- Carries a wire feeder of about 8 kg behind the upper arm of a welding robot, and swings with it, leaning up to 30° sideways.
- Datum: shoulder axis; z runs up the arm, y to the rear.
- Arm: flat seat with four M8 threads at y ±45, z 240 and 350.
- Feeder: centre at y 190, z 385. Motor case and feed head sit on opposite faces of the bracket, joined by a 40 mm spigot and four M6 screws on an 88 mm circle, the first straight behind the centre. Their common centre of mass is up to 50 mm to the head's side.
- The case's outline has corners at (90, 324), (196, 324), (246, 384), (246, 486), (215, 486) and (90, 362).
- When the arm lies right back, the robot's turret and base pass close below and behind. Stay within 25 mm of the case there.
- Spatter and dust; hands reach in to change wire.
- 500 a year.

Motor and feed head hang on opposite faces, so part of their tilting cancels. A flat plate is enough: 6 mm S235, laser-cut, edges broken for the hands that reach in, and painted.

The outline is drawn round the two sets of holes. Behind, it follows the case, with the lower rear corner cut off at a slope. There it stands at most 22 mm outside the case, so the turret still passes. Above, it follows the case's sloping top.

The narrowest place is the neck between arm and feeder, about 64 mm high. The worst load bends it across the plate: leaning 30°, 8 kg at 96 mm gives 3.8 N·m, and the 50 mm overhang adds 3.4. Over 64 × 6²/6 = 384 mm³ that is 19 MPa. Even ten times that in a hard stop stays below the steel's 235 MPa.

The centre hole is 41 mm, so the spigot passes freely.

CAD program (build123d, mm):

```python
"""Feeder bracket."""

import math
from collections import namedtuple
from build123d import *

WAYS = {"+X": Vector(1, 0, 0), "-X": Vector(-1, 0, 0), "+Y": Vector(0, 1, 0), "-Y": Vector(0, -1, 0), "+Z": Vector(0, 0, 1), "-Z": Vector(0, 0, -1)}
Metric = namedtuple("Metric", "pitch clear head key sink")
METRIC = {2: Metric(0.4, 2.2, 3.8, 1.5, 4.5), 2.5: Metric(0.45, 2.9, 4.5, 2, 5), 3: Metric(0.5, 3.4, 5.5, 2.5, 6), 4: Metric(0.7, 4.5, 7, 3, 8),
          5: Metric(0.8, 5.5, 8.5, 4, 10), 6: Metric(1, 6.6, 10, 5, 11), 8: Metric(1.25, 9, 13, 6, 14), 10: Metric(1.5, 11, 16, 8, 18),
          12: Metric(1.75, 13.5, 18, 10, 20), 16: Metric(2, 18, 24, 14, 32)}  # ISO 4762 screws and their holes
Holes = namedtuple("Holes", "kind way points d depth pitch blind sink sink_depth", defaults=(0, False, 0, 0))  # way: out of the work
DRILL_POINT = 140


def facing(way, at=(0, 0, 0)):
    return Plane(origin=at, x_dir=(0, 1, 0) if "X" in way else (1, 0, 0), z_dir=WAYS[way])


def polar(radius, angle):
    return radius * math.cos(math.radians(angle)), radius * math.sin(math.radians(angle))


def ring(way, centre, diameter, angles):
    return [facing(way, centre).from_local_coords(polar(diameter / 2, a)) for a in angles]


def evenly(count, start=0):
    return [start + k * 360 / count for k in range(count)]


def drilled(way, points, d, depth, blind=False, sink=0, sink_depth=0):
    return Holes("drill", way, [Vector(p) for p in points], d, depth, 0, blind, sink, sink_depth)


def clearance(way, points, size, depth, sink_depth=0, sink=0):
    return drilled(way, points, METRIC[size].clear, depth, False, sink or METRIC[size].sink * bool(sink_depth), sink_depth)


ARM_INNER = 80
BRACKET_T = 6
BRACKET_X = ARM_INNER - BRACKET_T
BRACKET_HOLES = clearance("-X", [(BRACKET_X, y, z) for y in (-45, 45) for z in (240, 350)], 8, BRACKET_T)
BRACKET = ((-60, 224), (60, 224), (60, 270), (95, 302), (190, 302), (246, 370), (246, 490), (218, 490), (93, 366), (-60, 366))  # y, z
FEEDER_X = -40
FEEDER_AXIS = (190, 385)
FEEDER_HOLES = clearance("-X", ring("+X", (FEEDER_X, *FEEDER_AXIS), 88, evenly(4)), 6, ARM_INNER - FEEDER_X, ARM_INNER - FEEDER_X - 15)
FEEDER_BORE = 40


def turn(profile, plane=Plane.XY, mode=Mode.ADD, rounds=()):
    """Revolves a closed (radius, z) profile about the plane's normal. rounds: (corner's index, radius)."""
    with BuildSketch(Plane(plane.origin, plane.x_dir, -plane.y_dir)) as half:
        Polygon(*profile, align=None)
        for k, radius in rounds:
            fillet(half.vertices().sort_by_distance((*profile[k], 0))[0], radius)
    revolve(half.sketch, Axis(plane.origin, plane.z_dir), mode=mode)


def rod(d, z0, z1, plane=Plane.XY, mode=Mode.ADD, bore=0):
    turn([(bore / 2, z0), (d / 2, z0), (d / 2, z1), (bore / 2, z1)], plane, mode)


def outline(plane, points, r=0):
    with BuildSketch(plane) as sketch:
        Polygon(*points, align=None)
        if r:
            fillet(sketch.vertices(), r)
    return sketch.sketch


def pilot_hole(h):
    """Diameter and full depth of the drill under a tap or reamer."""
    return {"tap": (round(h.d - h.pitch + 0.001, 1 if h.d > 2.5 else 2), h.depth + 3 * h.pitch), "ream": (h.d - 0.2, h.depth + 1), "drill": (h.d, h.depth)}[h.kind]


def drill(*patterns):
    for h in patterns:
        core, depth = pilot_hole(h)
        mouth = [(h.sink / 2, 0), (h.sink / 2, -h.sink_depth), (h.d / 2, -h.sink_depth)] if h.sink else [(h.d / 2, 0)]
        point = [(core / 2, -h.depth), (core / 2, -depth), (0, -depth - core / 2 / math.tan(math.radians(DRILL_POINT / 2)))]
        with BuildPart(mode=Mode.PRIVATE) as tool:
            turn(list(dict.fromkeys([(0, 0), *mouth, (h.d / 2, -h.depth), *(point if h.blind else [(0, -h.depth)])])))
        with Locations(*[facing(h.way, p).location for p in h.points]):
            add(tool.part, mode=Mode.SUBTRACT)


with BuildPart() as bracket:
    extrude(outline(Plane.YZ.offset(BRACKET_X), BRACKET, 10), BRACKET_T)
    rod(FEEDER_BORE + 1, 0, BRACKET_T, facing("+X", (BRACKET_X, *FEEDER_AXIS)), Mode.SUBTRACT)
    drill(BRACKET_HOLES, FEEDER_HOLES)

result = bracket.part
```
